- This is the outer grip on one side of a folding pocket knife, glued to a flat steel liner. It should feel warm and traditional.
- Datum: hinge axis on the liner's face; x forward, back toward -y, z outward, mm.
- Liner outline to cover: back y = -11.5 from x = 10 to -24, then R150 toward +y to the butt, x = -95; front (10, -11.5) to (12, 5.5); belly an arc to (-40, 7.7), where it runs along x, then R95 through 20 degrees toward +y, then straight.
- At (0, 0) a 3.97 barrel end stands 0.5 above the liner and may rise 0.1. An M2.5 screw, 4.4 under its 5.5 x 1.4 head, must enter it by 2.5 to 3 and stay below the surface.
- Soft 2.5 wire pins at (-50, -3.4) and (-86, 8.2) end flush here and must hold the piece on.
- Thickness: up to 4.6.
- Sweat and rinsing; 600 a year.

Rosewood, with its grain lengthwise and its outside oiled, gives the warm grip. The 4.5 mm thick piece is routed from a thin board, shaped with a ball cutter, drilled and sanded. The flat inner face serves for clamping and for glue.

The screw sets the depths. A 6 mm recess, 2.2 mm deep, leaves the 1.4 mm head 0.8 mm below the surface. With 2.3 mm from the recess floor to the liner, the screw enters the barrel by 4.4 - 2.3 + 0.5 = 2.6 mm. A socket in the inner face, 4.2 mm wide and 0.7 mm deep, clears the barrel's end by 0.2 mm, which covers its 0.1 mm rise.

Each pin has a 2.55 mm hole with a 3 x 1 mm counterbore. The soft wire is peened into it, so a head holds the wood and can be dressed flush.

The long outer edges are rounded to 4 mm for the palm. The counterbores start 4.2 mm from the back, so they stay on the flat. The butt's rim is rounded to 1 mm, and a bevel 3 mm high crosses the front.

The part in FreeCAD (millimetres):

```python
"""Upper scale."""

import math
import FreeCAD as App
import Part
from FreeCAD import Vector

scale_t = 4.5
back_y = -11.5
bend_x, back_r = -24, 150
butt_x = -95
nose_back, nose_belly = Vector(10, back_y, 0), Vector(12, 5.5, 0)
waist, waist_r, waist_angle = Vector(-40, 7.7, 0), 95, 20
side_round, butt_round = 4, 1
nose_bevel, nose_bevel_angle = 3, 30
recess_d, recess_depth = 6, 2.2  # the screw's head bears on its floor
screw_hole_d, socket_d, socket_depth = 2.7, 4.2, 0.7  # the socket clears the end of the barrel
centre_pin_x, rear_pin_x, pin_inset = -50, -86, 5.7
pin_wood_d = 2.55
pin_head_d, pin_head_h = 3, 1  # each head fills a counterbore, deep enough to be dressed flush


def back(x, inside=0):
    """The point at x on the handle's back, or on a line that runs so far inside it."""
    run = max(bend_x - x, 0)
    return Vector(x, back_y + back_r - math.sqrt((back_r - inside) ** 2 - run**2), 0)


pins = [back(centre_pin_x, pin_inset), back(rear_pin_x, pin_inset)]


def hollow(angle):
    """The point on the belly's hollow, so many degrees round from the waist."""
    a = math.radians(angle)
    return waist + Vector(-waist_r * math.sin(a), waist_r * (1 - math.cos(a)), 0)


hollow_end = hollow(waist_angle)
butt_belly = Vector(
    butt_x,
    hollow_end.y + (hollow_end.x - butt_x) * math.tan(math.radians(waist_angle)),
    0,
)

# the belly leaves the waist along X and curves down to the nose
chord = nose_belly - waist
half_turn = math.atan2(-chord.y, chord.x)
belly_r = chord.Length / (2 * math.sin(half_turn))
belly_mid = waist + Vector(
    belly_r * math.sin(half_turn), -belly_r * (1 - math.cos(half_turn)), 0
)

outline = Part.Wire(
    [
        Part.LineSegment(butt_belly, hollow_end).toShape(),
        Part.Arc(hollow_end, hollow(waist_angle / 2), waist).toShape(),
        Part.Arc(waist, belly_mid, nose_belly).toShape(),
        Part.LineSegment(nose_belly, nose_back).toShape(),
        Part.LineSegment(nose_back, back(bend_x)).toShape(),
        Part.Arc(back(bend_x), back((bend_x + butt_x) / 2), back(butt_x)).toShape(),
        Part.LineSegment(back(butt_x), butt_belly).toShape(),
    ]
)
wood = Part.Face(outline).extrude(Vector(0, 0, scale_t))

# the long sides, then the butt
top = max(wood.Faces, key=lambda f: f.CenterOfMass.z)
long_edges = sorted(top.Edges, key=lambda e: e.CenterOfMass.x)[1:-1]
wood = wood.makeFillet(side_round, long_edges)
butt = min(wood.Faces, key=lambda f: f.CenterOfMass.x)
wood = wood.makeFillet(
    butt_round, [e for e in butt.Edges if e.CenterOfMass.z > scale_t / 2]
)

nose = (nose_belly - nose_back).normalize()
slope = math.tan(math.radians(nose_bevel_angle))
wood = wood.cut(
    Part.makeCylinder(
        30,
        20,
        nose_back + Vector(0, 0, scale_t - nose_bevel),
        Vector(nose.y, -nose.x, slope),
    )
)


def cbore_hole(point, hole_d, head_d, head_depth):
    """A hole through the scale at point, counterbored from the top."""
    hole = Part.makeCylinder(hole_d / 2, scale_t, point)
    head = Part.makeCylinder(
        head_d / 2, head_depth, point + Vector(0, 0, scale_t - head_depth)
    )
    return hole.fuse(head)


socket = Part.makeCylinder(socket_d / 2, socket_depth)

result = wood.cut(cbore_hole(Vector(0, 0, 0), screw_hole_d, recess_d, recess_depth))
for pin in pins:
    result = result.cut(cbore_hole(pin, pin_wood_d, pin_head_d, pin_head_h))
result = result.cut(socket)

Part.show(result)
```
